An air cylinder's front head closes the tube, guides and seals the rod, lets air in and can hold the cylinder in a panel. Datum: the mounting face, x = 0, with +x into the cylinder.

- Rod: 11.11 mm, on the axis. Its bushing, 9/16 in outside and 5/8 in long, ends at x = 3.2. A U-cup, 7/16 × 11/16 × 1/8 in, follows it.
- Panel thread: 3/4-16 UNF, ahead of x = 0. The rod's nut comes back to x = -20.5.
- Air port: 1/8-27 NPT, radial, at x = 15.1.
- Tube: 38.1 mm bore, 39.7 mm outside, ending at x = 23.5. It is pressed on, then rolled 0.9 mm inward.
- The piston's hollow hub, 20 mm outside, stops at x = 28.3. Its 37 mm flange is then at x = 32.6.
- Load: 17.2 bar, 1,960 N along the axis.
- Light weight matters; damp wiping.
- 1,500 a year.

Everything here lies round one axis except the port, so the head is turned from 6061-T6 bar and anodised: light, and safe under damp cloths. Bushing seat, seal groove and spigot are cut in one chucking, which keeps the rod in line with the tube.

The nose is 15.9 mm long, clear of the rod's nut. Its thread relief is 17.0 mm across over a 14.3 mm bushing seat. That is the weakest section: 1,960 N / 67 mm² = 29 MPa. A 12 mm nose bore leaves a shoulder for the bushing, which goes in from inside.

Behind the 4 mm seal groove, a 14.8 mm bore leaves a ring of 75 mm² round the rod for air from the port.

The spigot is 38.16 mm, so the tube grips it. Its groove has a 45° wall for the rolled lip to hook behind. A 22 mm pocket, 2.7 mm deep, puts the stop at x = 28.3 and leaves 1 mm round the hub.

The model, in build123d:

```python
"""Front head. Origin on the mounting face."""

import math
from build123d import *

INCH = 25.4
BORE = 3 / 2 * INCH
OVERTRAVEL = 0.7  # the rated stroke is the least that a cylinder may have: +0.055/-0 in
BODY_D = 25 / 16 * INCH
LEAD_IN = 0.5
EDGE_BREAK = 0.3
NOSE_D, NOSE_PITCH = 3 / 4 * INCH, INCH / 16  # 3/4-16 UNF
PORT_D, PORT_PITCH, PORT_TAPER = 10.15, INCH / 27, 1 / 16  # 1/8-27 NPT (ASME B1.20.1), at its gauge plane
THREAD_DEPTH = 0.613  # of the pitch, on a Unified male thread
NOSE_ROOT_FLAT = NOSE_PITCH / 6
TUBE_X = 23.5
ROLL_DEPTH = 0.9
ROLL_FLAT = 1.0  # floor of the heads' grooves; the wall that the lip hooks behind slopes at 45 degrees
SPIGOT_PRESS = 0.06
SPIGOT_D, SPIGOT_L = BORE + SPIGOT_PRESS, 7.5
SPIGOT_LEAD = 1.2
HEAD_CHAMFER, SEAM_CHAMFER = 1.3, 1.1
POCKET_D, POCKET_DEPTH = 22.0, 2.0  # the piston's hub lands here
FRONT_PORT_X = 15.1
PORT_DRILL, PORT_SINK_D, PORT_SINK_L = 8.0, 11.2, 0.5
PORT_GAUGE = PORT_SINK_L  # depth of the gauge plane: the L1 plug stands flush with the foot of the countersink
PORT_TURNS = 8  # under the gauge plane; a stud is hand-tight at 4.4
PORT_THREAD_L = PORT_GAUGE + PORT_TURNS * PORT_PITCH
PORT_DRILL_END = 4.0  # above the axis
NOSE_L, NOSE_CHAMFER = 5 / 8 * INCH, 1.2
NOSE_RELIEF_D, NOSE_RELIEF_L = 17.0, 2.4
NOSE_BORE = 12.0
FRONT_POCKET_DEPTH = POCKET_DEPTH + OVERTRAVEL
GALLERY_D = 14.8  # air passes round the rod
ROD_BUSH_D = 9 / 16 * INCH
ROD_BUSH_L = 5 / 8 * INCH
GLAND_X, GLAND_L, GLAND_D = 3.2, 4.0, 11 / 16 * INCH  # groove for a 1/8 in U-cup


def section(outline, plane=Plane.XY):
    """Half section of a round piece, from (place along the axis, diameter) pairs."""
    with BuildSketch(plane, mode=Mode.PRIVATE) as half:
        with BuildLine():
            Polyline([(x, d / 2) for x, d in outline], close=True)
        make_face()
    return half.sketch


def mirrored(outline, about=0.0):
    return [(2 * about - x, d) for x, d in reversed(outline)]


def spigot_outline(shoulder, way):
    """From a head's outside over the rolling groove to its inner face."""
    steps = [
        (-SEAM_CHAMFER, BODY_D),
        (0, BODY_D - 2 * SEAM_CHAMFER),
        (0, BORE - 2 * ROLL_DEPTH),
        (ROLL_FLAT, BORE - 2 * ROLL_DEPTH),
        (ROLL_FLAT + ROLL_DEPTH, SPIGOT_D),
        (SPIGOT_L - SPIGOT_LEAD, SPIGOT_D),
        (SPIGOT_L, SPIGOT_D - 2 * LEAD_IN),
    ]
    return [(shoulder + way * x, d) for x, d in steps]


def pocket_outline(face, way, bore, depth=POCKET_DEPTH):
    """From a head's inner face over the hub's pocket into its central bore."""
    steps = [
        (0, POCKET_D + 2 * LEAD_IN),
        (LEAD_IN, POCKET_D),
        (depth, POCKET_D),
        (depth, bore + 2 * LEAD_IN),
        (depth + LEAD_IN, bore),
    ]
    return [(face - way * x, d) for x, d in steps]


def port_major(depth):
    """Major diameter of the taper thread, so far under the head's outside."""
    return PORT_D - (depth - PORT_GAUGE) * PORT_TAPER


def port_section(x):
    """A countersunk port with a taper thread, which opens into a head's central bore."""
    top = BODY_D / 2
    outline = [
        (top, 0),
        (top, PORT_SINK_D),
        (top - PORT_SINK_L, port_major(PORT_SINK_L)),
        (top - PORT_THREAD_L, port_major(PORT_THREAD_L)),
        (top - PORT_THREAD_L, PORT_DRILL),
        (PORT_DRILL_END, PORT_DRILL),
        (PORT_DRILL_END, 0),
    ]
    return section(outline, Plane((x, 0, 0), x_dir=(0, 0, 1), z_dir=(1, 0, 0)))


def nose_thread_turn():
    """One turn of the 60 degree groove of the bare mounting thread, along z."""
    root_d, height = NOSE_D - 2 * THREAD_DEPTH * NOSE_PITCH, 2 / 3 * NOSE_PITCH
    flank = [(NOSE_ROOT_FLAT / 2, root_d), (NOSE_ROOT_FLAT / 2 + height * math.tan(math.radians(30)), root_d + 2 * height)]
    with BuildPart(mode=Mode.PRIVATE) as turn:
        path = Edge.make_helix(NOSE_PITCH, NOSE_PITCH, NOSE_D / 2)
        sweep(section(flank + mirrored(flank), Plane.ZX), path, is_frenet=True)
    return turn.part


outside = [
    (-NOSE_L, NOSE_D - 2 * NOSE_CHAMFER),
    (-NOSE_L + NOSE_CHAMFER, NOSE_D),
    (-NOSE_RELIEF_L, NOSE_D),
    (-NOSE_RELIEF_L, NOSE_RELIEF_D),
    (0, NOSE_RELIEF_D),
    (0, BODY_D - 2 * HEAD_CHAMFER),
    (HEAD_CHAMFER, BODY_D),
    *spigot_outline(TUBE_X, 1),
]
inside = [
    *pocket_outline(TUBE_X + SPIGOT_L, 1, GALLERY_D, FRONT_POCKET_DEPTH),
    (GLAND_X + GLAND_L, GALLERY_D),
    (GLAND_X + GLAND_L, GLAND_D),
    (GLAND_X, GLAND_D),
    (GLAND_X, GALLERY_D),
    (GLAND_X - LEAD_IN, ROD_BUSH_D),
    (GLAND_X - ROD_BUSH_L, ROD_BUSH_D),
    (GLAND_X - ROD_BUSH_L, NOSE_BORE),
    (-NOSE_L + EDGE_BREAK, NOSE_BORE),
    (-NOSE_L, NOSE_BORE + 2 * EDGE_BREAK),
]
groove = nose_thread_turn()
with BuildPart() as head:
    revolve(section(outside + inside), Axis.X)
    with Locations(*[Pos(-NOSE_L + (n - 0.5) * NOSE_PITCH, 0, 0) * Rot(Y=90) for n in range(round(NOSE_L / NOSE_PITCH))]):
        add(groove, mode=Mode.SUBTRACT)
    revolve(port_section(FRONT_PORT_X), Axis((FRONT_PORT_X, 0, 0), (0, 0, 1)), mode=Mode.SUBTRACT)

result = head.part
```
